A centrifuge lid needs the piece that its lock catches. Datum: the lid plate's underside, on the lock's centre plane and the line of two M4 nuts in the plate, 13 and 25 mm to the right.

- Hook: 3 mm thick, 10 high, 1.3 ahead of the line. Its underside is 27 down. It reaches from the right to 1.5 past centre; released, its tip is 1.9 right of centre.
- Guide pins: 19 and 25 down, 3.5 to 17.5 behind the line, 2.2 apart across the centre plane. Position must be adjustable to them.
- Switch lever: 0.3 thick, hanging 16 from a pivot 2.15 left, 23.4 down, 8.3 behind. It springs right; with the lid shut, hold it 2 to 5° from vertical.
- Deck slot to pass: 6 x 31, its middle 1.5 ahead of the line.

The seal lifts with 20 N; closing puts up to 64 N on it. It slides at every run, and gets drips and 70% ethanol. 2,000 a year.

The lock wants a bar under its hook, a blade between two guides and something to press a switch. One angle of 2 mm sheet, laser cut and bent, does all three. Stainless 304 has no plating to wear off where it slides.

The blade has 0.1 mm on each side between the guides. To set it there, the foot's two screw slots allow 1 mm each way.

A window 10 mm wide and 16 high leaves a bar 5 mm high, its top 27 mm down. The hook covers the bar's full 2 mm and, released, clears it by 0.9 mm. The window has 6 mm above the hook for pressing the lid past its latched height. At 64 N the bar sees 64 x 10 / 4 / (2 x 5² / 6) = 19 MPa.

The bar ends 32 mm down, where it would leave the switch lever at 6.6°, still off. A finger 6 mm wide therefore runs on to 41 mm and holds the lever's end at 3.6°.

CAD program (OpenSCAD, mm):

```openscad
// Striker. The origin is under the lid plate, over the middle of the blade.

$fn = 96;

AXIS_Y = 65;  // the rotor's axis, in the centrifuge's coordinates
SHEET = 2;
SETBACK = 2 * SHEET;  // bends have an inner radius of one thickness
PLATE_Z = 192;
RING_R = 101;
RING_T = 5;
SOLENOID_AXIS = 16.8;
HOOK_Z = 35;
LOCK_Y = AXIS_Y - RING_R - RING_T - SHEET;
PIVOT_Z = 130;
CATCH_Y = LOCK_Y - SOLENOID_AXIS;
STRIKER_Y = [-71, -46];
STRIKER_BAR = 5;
STRIKER_FINGER = [6, 9];
STRIKER_SCREWS = [13, 25];
STRIKER_SET = 1;  // slots set it between its guides

width = STRIKER_Y[1] - STRIKER_Y[0];
bar_top = PIVOT_Z + HOOK_Z - PLATE_Z;
eps = 0.01;

function arc(centre, r, from, to, steps = 24) =
    [for (i = [0 : steps])
        let (a = from + (to - from) * i / steps)
        centre + r * [cos(a), sin(a)]];

// A bent leg, down along -z, and the foot that it rises from, along +x.
// Their outer faces meet at the origin.
module flange(width, height, foot, t = SHEET) {
    bend = [SETBACK, SETBACK];
    rotate([-90, 0, 0])
        linear_extrude(width, center = true)
            polygon(concat(
                [[foot, 0]],
                arc(bend, SETBACK, 270, 180),
                [[0, height], [t, height]],
                arc(bend, SETBACK - t, 180, 270),
                [[foot, t]]
            ));
}

module slot(between, d, h) {
    linear_extrude(h)
        hull()
            for (x = [-between / 2, between / 2])
                translate([x, 0]) circle(d = d);
}

module striker() {
    difference() {
        union() {
            translate([-SHEET / 2, 0, 0])
                flange(width, STRIKER_BAR - bar_top, STRIKER_SCREWS[1] + 8);

            // a finger wipes the lid switch
            translate([-SHEET / 2, width / 2 - STRIKER_FINGER[0], bar_top - STRIKER_BAR - STRIKER_FINGER[1]])
                cube([SHEET, STRIKER_FINGER[0], STRIKER_FINGER[1] + eps]);
        }

        // window for the catch
        translate([0, CATCH_Y - (STRIKER_Y[0] + STRIKER_Y[1]) / 2, bar_top + 16 / 2])
            rotate([90, 0, 90])
                linear_extrude(2 * SHEET, center = true)
                    offset(r = 1)
                        square([10 - 2, 16 - 2], center = true);

        // screw slots
        for (x = STRIKER_SCREWS)
            translate([x, 0, -SHEET - eps])
                slot(2 * STRIKER_SET, 4.5, SHEET + 2 * eps);
    }
}

striker();
```
